This part is frame and circuit of a two-wheeled classroom robot, 2,000 a year, and leaves pupils 30 × 50 mm to solder on. In mm from the middle of its front edge (x back, y right) it takes 2-56 screws for the caster at (7.62, ±6.73) and motor brackets at (81.07 and 99.27, ±30.4); 0.64 mm controller pins at 2.54 pitch, eights centred at (55.88, 1.23) and (55.88, −20.61), sixes at (104.14, −5.37) and (104.14, −23.15); a DIP-16 driver at (91.44, 0); two-pin motor sockets at (99.5, ±7.8); lamps, resistors, button and switch along x 113.5; and a battery holder's 2.6 mm hooks at (69.3, −9.2) and (60.5 and 78.1, 26.0), with 3 × 1.2 keys at (58.2 and 80.4, 8.4). The wheels' inner faces stand at y ±38.5; plugging the controller on presses with 60 N, caster and brackets on the bench.

Frame and circuit in one piece means a circuit board: FR4, drilled, plated and etched. At 69 mm wide it stays 4 mm clear of each wheel, and at 117 mm long it reaches past the row of lamps and switches.

The 60 N push decides whether 1.6 mm is thick enough. Sixteen of 28 pins put 34 N on x = 55.88, between the caster and the front bracket screws. The moment is 34 × 48.26 × 25.19 / 73.45 = 563 N mm. Twenty-five 1 mm holes leave 44 mm of width there, so the stress is 30 MPa, far below what FR4 bears.

Screw holes are 2.4 mm. Pin holes are 1.0 mm, because a 0.64 mm square pin measures 0.91 mm across its corners. The hook slots are 4.8 × 2.2 mm, so the hooks can flex as they pass.

Most other holes form a 2.54 mm grid of 31 columns by 26 rows, left out round the caster, beside the front controller pins and over the battery. Behind the caster, 14 full columns remain for the pupils.

CAD program (CadQuery, mm):

```python
"""Chassis board. Bare, without its vias"""

import math
import cadquery as cq

BOARD_T = 1.6
PITCH = 2.54
PIN_HOLE = 1.0
LEAD_HOLE = 0.9
CHASSIS_L, CHASSIS_W = 117, 69
AXLE_X = 90.17
GRID_COLUMNS = 31
GRID_ROWS = 26
CASTER_CLEARING = (14, 11)  # no grid up to this x, within this y
HEADER_CLEARING = (50, 60, -31, 13)  # x from, x to, y from, y to
USB_CLEARING = (61, 76, 23, 35)  # keeps the pads off the USB shell
BAY_CLEARING = (57, 80, -10.5, 28)  # no holes over the battery
BREAKOUT_X = {"digital": 52.07, "analog": 108.2}
SERVO_PADS_AT = (114.3, -28.4)
BATTERY_PADS_AT = (115, 27.5)
REAR_ROW_X = 113.5  # LEDs, resistors and switches
YELLOW_Y, RESISTORS_Y, RED_Y, RESET_Y, SWITCH_Y = -19.4, -10.45, -1.5, 7.25, 18.7
RESISTOR_SPAN = 7.62
DRIVER_X = 91.44
MOTOR_SOCKET_X, MOTOR_SOCKET_Y = 99.5, 7.8  # to the rear of the motors' outline, so that the longest motor passes socket and plug
BATTERY_AT = (69.3, 8.4)
UNO_CORNER = (106.68, 34)  # on the chassis
HEADERS = {"power": (6, 39.37, 2.54), "analog": (6, 57.15, 2.54), "high": (8, 32.77, 50.8), "low": (8, 54.61, 50.8)}  # ways, x, y
MOTOR_FACE_Y = 34.9
BRACKET_SCREW_SPAN, BRACKET_SCREW_BACK = 18.2, 4.5
CASTER_X, CASTER_SCREW_SPAN = 7.62, 13.46
BATTERY = (20, 33, 10)
BAY_ROOM = 0.5  # round the pack; the pinched end walls take 0.3 of it
HOLDER_WALL = 1.2
HOOK_W = 2.6
HOOK_SPAN = 17.6
HOOK_PLAY = 0.1
HOOK_SLOT_W = 2.2
KEY_L = 3
KEY_PLAY = 0.4
BAY_W = BATTERY[0] + 2 * BAY_ROOM
BAY_L = BATTERY[1] + 2 * BAY_ROOM
SCREW_HOLE = 2.4
HEAD_D = 4.2
STRIP_BAR_H = 3  # the strips that carry the controller: jack and USB shell clear the chassis and its screws by 0.5
SOCKET_H = 8.5
DIP_ROWS = 7.62
DRIVER_PINS = 16
BUTTON_SPAN = (6.5, 4.5)  # Omron B3F
PH_PITCH = 2
MOTOR_WAYS = 2


def row(count, y=0):
    """Places at the header pitch along x, centred."""
    return [((k - (count - 1) / 2) * PITCH, y) for k in range(count)]


def dip_pins(count):
    """A dual in-line package's pins, from pin 1."""
    return row(count // 2, -DIP_ROWS / 2) + row(count // 2, DIP_ROWS / 2)[::-1]


def ph_pins(ways):
    return [((k - (ways - 1) / 2) * PH_PITCH, 0) for k in range(ways)]


def on_top(x, y, turn=0):
    return cq.Location((x, y, BOARD_T), (0, 0, 1), turn)


def below(x, y, turn=0):
    return cq.Location((x, y, 0), (1, 0, 0), 180) * cq.Location((0, 0, 0), (0, 0, 1), turn)


def spots(seat, points):
    """Where a part's points lie on the board that it seats on."""
    places = [(seat * cq.Location(cq.Vector(*point))).toTuple()[0] for point in points]
    return [(round(x, 3), round(y, 3)) for x, y, _ in places]


SIX_PINS = [(x, y) for x, _ in row(3) for y in (-PITCH / 2, PITCH / 2)]
BUTTON_PINS = [(i * BUTTON_SPAN[0] / 2, j * BUTTON_SPAN[1] / 2) for j in (-1, 1) for i in (-1, 1)]
SOCKET_SEATS = {name: on_top(x, y) for name, (_, x, y) in HEADERS.items()}
SOCKET_PADS = {name: spots(SOCKET_SEATS[name], row(ways)) for name, (ways, _, _) in HEADERS.items()}
UNO_SEAT = cq.Location(cq.Plane((*UNO_CORNER, 2 * BOARD_T + STRIP_BAR_H + SOCKET_H), (0, -1, 0), (0, 0, -1)))
STRIP_PADS = {name: spots(UNO_SEAT, pads) for name, pads in SOCKET_PADS.items()}
BREAKOUT_PADS = {name: [(BREAKOUT_X["digital" if x < AXLE_X else "analog"], y) for x, y in pads] for name, pads in STRIP_PADS.items()}
DRIVER_SEAT = below(DRIVER_X, 0)
YELLOW_SEAT, RED_SEAT = below(REAR_ROW_X, YELLOW_Y, 90), below(REAR_ROW_X, RED_Y, 90)
BUTTON_SEAT, SWITCH_SEAT = below(REAR_ROW_X, RESET_Y, 90), below(REAR_ROW_X, SWITCH_Y, -90)
BATTERY_SEAT = below(*BATTERY_AT)
HOOKS = [(0, 1), (-HOOK_SPAN / 2, -1), (HOOK_SPAN / 2, -1)]  # x, and which end wall
KEYS = [(side * (BAY_W + HOLDER_WALL) / 2, 0) for side in (-1, 1)]
HOLDER_SLOTS = {  # size in x and y: places
    (HOOK_W + HOOK_SLOT_W, HOOK_SLOT_W): spots(BATTERY_SEAT, [(x, end * (BAY_L / 2 + HOLDER_WALL + HOOK_PLAY - HOOK_SLOT_W / 2)) for x, end in HOOKS]),
    (HOLDER_WALL + KEY_PLAY, KEY_L + KEY_PLAY): spots(BATTERY_SEAT, KEYS),
}
SERVO_PADS, BATTERY_PADS = spots(on_top(*SERVO_PADS_AT, 90), SIX_PINS), spots(on_top(*BATTERY_PADS_AT, -90), row(2))
RESISTOR_PADS = [[(REAR_ROW_X + x, RESISTORS_Y + end * RESISTOR_SPAN / 2) for end in (-1, 1)] for x, _ in row(2)]
SIDES = {"left": -1, "right": 1}
MOTOR_SOCKET_SEATS = {name: below(MOTOR_SOCKET_X, side * MOTOR_SOCKET_Y, 90) for name, side in SIDES.items()}
MOTOR_PADS = {name: spots(seat, ph_pins(MOTOR_WAYS)) for name, seat in MOTOR_SOCKET_SEATS.items()}
BRACKET_SEATS = [cq.Location(cq.Plane((AXLE_X, side * MOTOR_FACE_Y, 0), (side, 0, 0), (0, 0, -1))) for side in SIDES.values()]
EAR_HOLES = [(end * BRACKET_SCREW_SPAN / 2, BRACKET_SCREW_BACK) for end in (-1, 1)]
BRACKET_SCREWS = [spot for seat in BRACKET_SEATS for spot in spots(seat, EAR_HOLES)]
CASTER_HOLES = [(0, side * CASTER_SCREW_SPAN / 2) for side in (-1, 1)]
CASTER_SEAT = below(CASTER_X, 0)
CASTER_SCREWS = spots(CASTER_SEAT, CASTER_HOLES)
BUS_Y = (GRID_ROWS - 1) * PITCH / 2  # the outer rows of the grid: ground on the left, 5 V on the right


def grid_pads():
    """The prototyping field."""
    pads = []
    for x in (PITCH * (column + 1) for column in range(GRID_COLUMNS)):
        for y, _ in row(GRID_ROWS):
            at_caster = x < CASTER_CLEARING[0] and abs(y) < CASTER_CLEARING[1]
            cleared = any(x0 < x < x1 and y0 < y < y1 for x0, x1, y0, y1 in (HEADER_CLEARING, USB_CLEARING, BAY_CLEARING))
            at_screw = any(math.dist((x, y), screw) < HEAD_D - 0.5 for screw in BRACKET_SCREWS) and not math.isclose(y, -BUS_Y)
            if not (at_caster or cleared or at_screw):
                pads.append((round(x, 2), round(y, 2)))
    return pads


def flat(lists):
    return [item for items in lists for item in items]


holes = {
    SCREW_HOLE: BRACKET_SCREWS + CASTER_SCREWS,
    PIN_HOLE: grid_pads() + flat(STRIP_PADS.values()) + flat(BREAKOUT_PADS.values()) + SERVO_PADS + BATTERY_PADS + spots(BUTTON_SEAT, BUTTON_PINS),
    LEAD_HOLE: spots(DRIVER_SEAT, dip_pins(DRIVER_PINS)) + spots(YELLOW_SEAT, row(2)) + spots(RED_SEAT, row(2)) + spots(SWITCH_SEAT, row(3)) + flat(MOTOR_PADS.values()) + flat(RESISTOR_PADS),
}
board = (
    cq.Workplane("XY")
    .box(CHASSIS_L, CHASSIS_W, BOARD_T, centered=(False, True, False))
    .faces(">Z")
    .workplane(origin=(0, 0, 0))
)
for d, places in holes.items():
    board = board.pushPoints(places).hole(d)
for size, places in HOLDER_SLOTS.items():
    board = board.pushPoints(places).slot2D(max(size), min(size), 90 * (size[1] > size[0])).cutThruAll()

result = board
```
